A vacuum pump with its motor weighs 20 kg and stands on two feet close together. This part joins them to four rubber mounts in a packaging machine.

- Datum: the pump's shaft axis seen from above. X runs back from the cylinder's front, Y toward the oil box.
- Feet: X 73 to 105 mm, Y 39 to 57 mm on either side. Each has two M6 threads 13 mm deep, opening downward, at X 80.5 and 97.5, Y ±48.
- Mounts: M8 studs 6 mm long, entering from below at X/Y 100/-8, 230/-8, 230/127 and 16/127.
- Elsewhere, as far back as X 320, the pump hangs down to 4 mm above the feet's soles.
- Only the mounts may stand out below.
- Room air at 12 to 40 °C, moist, with some oil about.
- 1,500 a year.

Two feet 32 mm long have to rest on mounts spread over 214 x 135 mm, so the part works in bending. A flat plate does that without any forming: S235, 5 mm thick, laser cut and painted against moist air.

The outline, 240 x 200 mm, leaves 10 to 16 mm between the outermost hole centres and the edges. If the two rear mounts carried everything, the bending moment behind the feet would be 200 N x 125 mm = 25 N·m. On 200 x 5² / 6 = 833 mm³ that is 30 MPa, far below the steel's 235 MPa.

The four foot screws sit in 90° countersinks on the underside, 13.5 mm wide, so their heads stay flush. The mount holes are tapped M8. At a pitch of 1.25 mm the plate gives only four turns, which I accept to avoid nuts or welded bosses. The 6 mm studs then stand 1 mm out of the top, inside the 4 mm that is free.

The part in FreeCAD (millimetres):

```python
"""Base plate. The origin is the middle of its underside, at X 120, Y 42 from the brief's datum; Z points up to the pump's feet."""

import FreeCAD as App
import Part
from FreeCAD import Vector


def corners(dx, dy, centre=(0, 0)):
    return [(centre[0] + i * dx / 2, centre[1] + j * dy / 2) for i, j in ((-1, -1), (1, -1), (1, 1), (-1, 1))]


M6_CLEAR = 6.6
HOUSING_PARTING = 73
FOOT_X, FOOT_W, FOOT_L = 57, 18, 32
BASE_T = 5
FOOT_TAPS = corners(2 * FOOT_X - FOOT_W, 17, (0, HOUSING_PARTING + FOOT_L / 2))
BASE_SIZE, BASE_AT = (240, 200), (120, 42)
BASE_HOLES, BASE_HOLE_D, BASE_SINK_D = [(-20, -50), (110, -50), (110, 85), (-104, 85)], 8, 13.5  # M8 for mounts with 6 mm studs
BASE_SCREWS = [(z - BASE_AT[0], x - BASE_AT[1]) for x, z in FOOT_TAPS]


def base_blank():
    length, width = BASE_SIZE
    blank = Part.makeBox(length, width, BASE_T, Vector(-length / 2, -width / 2, 0))
    uprights = [e for e in blank.Edges if e.BoundBox.ZLength > BASE_T / 2]
    return blank.makeFillet(4, uprights)


part = base_blank()
for x, y in BASE_HOLES:
    part = part.cut(Part.makeCylinder(BASE_HOLE_D / 2, BASE_T + 2, Vector(x, y, -1)))

sink_depth = (BASE_SINK_D - M6_CLEAR) / 2  # 90 degree countersink, open at the underside
for x, y in BASE_SCREWS:
    part = part.cut(Part.makeCylinder(M6_CLEAR / 2, BASE_T + 2, Vector(x, y, -1)))
    part = part.cut(Part.makeCone(BASE_SINK_D / 2, M6_CLEAR / 2, sink_depth, Vector(x, y, 0)))

result = part
Part.show(result)
```
